The lowest cover of an indoor reception robot closes the underside and carries the sensors near the floor. Heights are from the floor, positions from the robot's vertical axis, with the front at -y.

- Hangs under a steel plate, 532 across, underside at 28; M4 threads at (0, ±170) and (±190, ±92), for button-head screws on 9 mm washers.
- Two wheels, 152 x 50, centred at x = ±230, drop up to 10 below level.
- Four castors swivel about (±119, ±170); their 75 mm wheels sweep a radius of 62.
- The body skirt begins at 131, with an inside radius of about 308. In the middle of each side it has a notch up to 153, 168 long at its foot and 114 at its top, which the tub must fill with a gap of about 1. The tub must locate it and back it against kicks.
- Six ultrasonic sensors, M16 with a 20 flange, at 110 high, facing 0, ±38, ±90 and 180 degrees from the front.
- Six floor sensors, M12 with a 15 flange, at 56 high, facing ±15, ±42 and ±158 degrees, aimed at the floor 440 from the axis.
- Nothing below 15. 2,000 a year.

Twelve sensor seats, openings and ribs in one curved wall suit an ABS moulding at 2,000 a year. The wall is 3 mm and widens from a radius of 272 at the floor to about 311 at the rim, so it draws off its core.

The floor lies at 20. Its wheel openings are 59 x 138: a fully dropped tyre is about 125 long where it passes the floor. The castor openings are 123 across, as the wheels sweep a radius of less than 60 at the floor's height.

Six cups raise the floor to the steel plate and sink the screw heads. Their holes, 5.7 across at the narrowest, give an M4 screw 0.85 of play all round, for shrinkage.

Each sensor's flange sits on a flat in a dimple, which aims it. The holes are drilled after moulding, because they point in twelve directions.

Fourteen ribs, 1.6 thick at the top, stand 11 above the rim inside the skirt. They locate it and take a kick. A raised tab on each side reaches 152.

The part in build123d (millimetres):

```python
"""Base tub."""

import math
from build123d import *

def sin(degrees):
    return math.sin(math.radians(degrees))


def cos(degrees):
    return math.cos(math.radians(degrees))


def corners_of(dx, dy, x=0, y=0):
    return [(x + i * dx, y + j * dy) for i in (1, -1) for j in (1, -1)]


WALL = 3  # mouldings
COVE = 1.5
BAND = [(272, 20), (292, 50), (305, 95), (311, 130), (314, 160)]  # base band: radius, height
BAND_TOP, TAB_H, TAB_TOP, TAB_FOOT = 130, 22, 56, 84  # its edge, and the raised tab on each side (half lengths)
SONAR_Z = 110
SONAR_TURNS = (0, 38, -38, 90, -90, 180)
SONAR_THREAD = 16
SONAR_SEAT = 23
SONAR_SINK = 3
SENSOR_PLAY = 0.25
CLEAR = {3: 3.4, 4: 4.5, 5: 5.5, 6: 6.6}  # clearance holes
FLOOR_Z = BAND[0][1]
PLATE_Z = 28
TUB_SCREWS = [(0, 170), (0, -170)] + corners_of(190, 92)
DROP_D = 12
DROP_Z = 56
DROP_TURNS = (42, 15, -15, -42, 158, -158)
DROP_SEAT = 17
DROP_SINK = 1
FINGER_TURNS = [side * turn for turn in (28, 52, 68, 112, 128, 142, 166) for side in (1, -1)]  # ribs of the tub that locate and back the skirt
FINGER = [(298, 70), (309, 70), (309, BAND_TOP), (307.6, BAND_TOP), (307.4, BAND_TOP + 7), (305, BAND_TOP + 11), (300, BAND_TOP + 11)]  # radius, height
WHEEL_W = 50
TRACK = 460
WELL_W = WHEEL_W + 9
TUB_WELL_L = 138
CASTORS = corners_of(119, 170)
TUB_CASTOR_WELL = 123


def slab(x0, x1, y0, y1, z0, z1):
    return Solid.make_box(x1 - x0, y1 - y0, z1 - z0, Plane((x0, y0, z0)))


def edges_at(shape, plane):
    """The edges that lie in a plane."""
    return [edge for edge in shape.edges() if all(abs(plane.to_local_coords(edge @ t).Z) < 0.01 for t in (0, 0.3, 0.6, 1))]


def rounded_outline(plane, corners):
    """A polygon whose corners (x, y, radius) are rounded."""
    edges, ends = [], []
    for before, (x, y, radius), after in zip(corners[-1:] + corners, corners, corners[1:] + corners):
        corner = Vector(x, y)
        a, b = (Vector(*before[:2]) - corner).normalized(), (Vector(*after[:2]) - corner).normalized()
        half = a.get_angle(b) / 2
        middle = corner + (a + b).normalized() * radius * (1 / sin(half) - 1)
        ends.append((corner + a * radius * cos(half) / sin(half), middle, corner + b * radius * cos(half) / sin(half)))
    for arc, following in zip(ends, ends[1:] + ends):
        edges += [Edge.make_three_point_arc(*arc), Edge.make_line(arc[2], following[0])]
    return plane * Wire(edges)


def band(wall=0):
    """The base band with its prow, solid."""
    with BuildPart() as body:
        with BuildSketch(Plane.YZ):
            with BuildLine():
                side = Spline(*[(r - wall * (0.6 if z == FLOOR_Z else 1.05), max(z, FLOOR_Z + wall)) for r, z in BAND])
                Polyline(side @ 1, (0, BAND[-1][1]), (0, FLOOR_Z + wall), side @ 0)
            make_face()
        revolve(axis=Axis.Z)
        add(Solid.make_loft([rounded_outline(Plane.XY.offset(z), [(0, tip + wall * 1.3, 12 - wall), (half - wall * 1.6, -230, 2), (wall * 1.6 - half, -230, 2)])
                             for z, tip, half in ((FLOOR_Z + wall, -304, 95), (125, -308, 104))], ruled=True))
        fillet(body.edges(Select.NEW), COVE + wall)
    return body.part


def side_tab(x, grow):
    """The outline of the band's raised tab, across x."""
    foot, top, high = TAB_FOOT + grow + 14, TAB_TOP + grow, BAND_TOP + TAB_H + grow
    return Wire.make_polygon([(x, -foot, BAND_TOP - 11), (x, foot, BAND_TOP - 11), (x, top, high), (x, -top, high)])


def taper(r, length, start=0, draft=1):
    """A cone of radius r at z = start that widens upward by its draft."""
    return Solid.make_cone(r, r + length * sin(draft), length, Plane.XY.offset(start))


def cup(r, length, cove, start=0, draft=1):
    """A cutter for a drafted pocket whose floor, at z = start, has a round corner."""
    cone = taper(r, length, start, draft)
    return cone.fillet(cove, edges_at(cone, Plane.XY.offset(start))).solid()


def window(width, height, radius, low, high):
    """A cutter for an opening that the core forms: it has its size at z = high and widens downward."""
    return Solid.make_loft([rounded_outline(Plane.XY.offset(z), [(x * (width / 2 + more), y * (height / 2 + more), radius + more) for x, y in ((-1, -1), (1, -1), (1, 1), (-1, 1))])
                            for z, more in ((low, (high - low) / 50), (high, 0))], ruled=True)


def over(points, z, flip=False):
    return [Location((x, y, z), (180 * flip, 0, 0)) for x, y in points]


def sonar_places():
    """Their seats lean by a degree, for draft."""
    radius = band().find_intersection_points(Axis((0, 0, SONAR_Z), (1, 0, 0)))[-1][0].X
    return [Rot(0, 0, turn) * Plane((0, SONAR_SINK - abs(radius), SONAR_Z), (1, 0, 0), (0, -cos(1), -sin(1))).location for turn in SONAR_TURNS]


def drop_places():
    at, normal = max(band().find_intersection_points(Axis((0, 0, DROP_Z), (1, 0, 0))), key=lambda hit: hit[0].X)
    return [Rot(0, 0, turn - 90) * Plane(at - normal * DROP_SINK, (0, 1, 0), normal).location for turn in DROP_TURNS]


def dimple(d, wall=0):
    """A sensor's seat, or with a wall its back. Its flank is so shallow that it draws aslant."""
    return Solid.make_cone(d / 2, d / 2 + 16, 4, Plane.XY.offset(-wall))


def arch(d, wall=0):
    """The same in an upright wall: it runs out downward, the way that the mould opens."""
    return Solid.make_loft([rounded_outline(Plane.XY.offset(z - wall), [(-r - 2, -d, 1), (r + 2, -d, 1), (r, r, r - 0.5), (-r, r, r - 0.5)])
                            for z in (0, 8) for r in [d / 2 + 0.6 * wall + z / 2]], ruled=True)


def band_seats(wall=0):
    return [place * arch(SONAR_SEAT, wall) for place in sonar_places()] + [place * dimple(DROP_SEAT, wall) for place in drop_places()]


def radial_ribs(outline, t, turns):
    """Ribs from an outline of radius and height, at degrees round from the front. They are t thick at the top, and drafted."""
    top = max(z for _, z in outline)
    sides = [Wire.make_polygon([(r, side * (t / 2 + (top - z) / 100), z) for r, z in outline]) for side in (1, -1)]
    return [Solid.make_loft(sides, ruled=True).rotate(Axis.Z, turn - 90) for turn in turns]


def skirt_fingers():
    """Ribs on the tub's wall that stand up inside the skirt, with a lead-in."""
    return radial_ribs(FINGER, 1.6, FINGER_TURNS)


def base_tub_outside():
    with BuildPart() as body:
        add(band())
        fillet(edges_at(body.part, Plane.XY.offset(FLOOR_Z)), COVE + WALL)
        add(band_seats(), mode=Mode.SUBTRACT)
        with Locations(*over(TUB_SCREWS, PLATE_Z - WALL, flip=True)):
            add(cup(7, 8, COVE, draft=15), mode=Mode.SUBTRACT)
    return body.part


def base_tub_moulding():
    with BuildPart() as room:
        add(band(WALL))
        with Locations(*over(TUB_SCREWS, PLATE_Z, flip=True)):
            add(taper(9.3, 8, draft=15), mode=Mode.SUBTRACT)
        fillet(edges_at(room.part, Plane.XY.offset(FLOOR_Z + WALL)), COVE)
        add(band_seats(WALL), mode=Mode.SUBTRACT)
        add(skirt_fingers(), mode=Mode.SUBTRACT)
    with BuildPart() as above:
        add(slab(-330, 330, -330, 330, BAND_TOP, 200))
        add(Solid.extrude(Face(side_tab(-340, 0)), (680, 0, 0)), mode=Mode.SUBTRACT)
        add(skirt_fingers(), mode=Mode.SUBTRACT)
    with BuildPart() as tub:
        add(base_tub_outside())
        add(room.part, mode=Mode.SUBTRACT)
        add(above.part, mode=Mode.SUBTRACT)
        for points, d in ((CASTORS, TUB_CASTOR_WELL), (TUB_SCREWS, CLEAR[5])):  # openings in the floor, with play round the screws
            with Locations(*over(points, FLOOR_Z - 1)):
                add(taper(d / 2, 10), mode=Mode.SUBTRACT)
        with Locations(*over([(TRACK / 2, 0), (-TRACK / 2, 0)], FLOOR_Z, flip=True)):
            add(window(WELL_W, TUB_WELL_L, 6, -6, 1), mode=Mode.SUBTRACT)
    return tub.part


with BuildPart() as tub:
    add(base_tub_moulding())
    with Locations(*sonar_places()):
        Cylinder((SONAR_THREAD + SENSOR_PLAY) / 2, 10, mode=Mode.SUBTRACT)
    with Locations(*drop_places()):
        Cylinder((DROP_D + SENSOR_PLAY) / 2, 10, mode=Mode.SUBTRACT)

result = tub.part
```
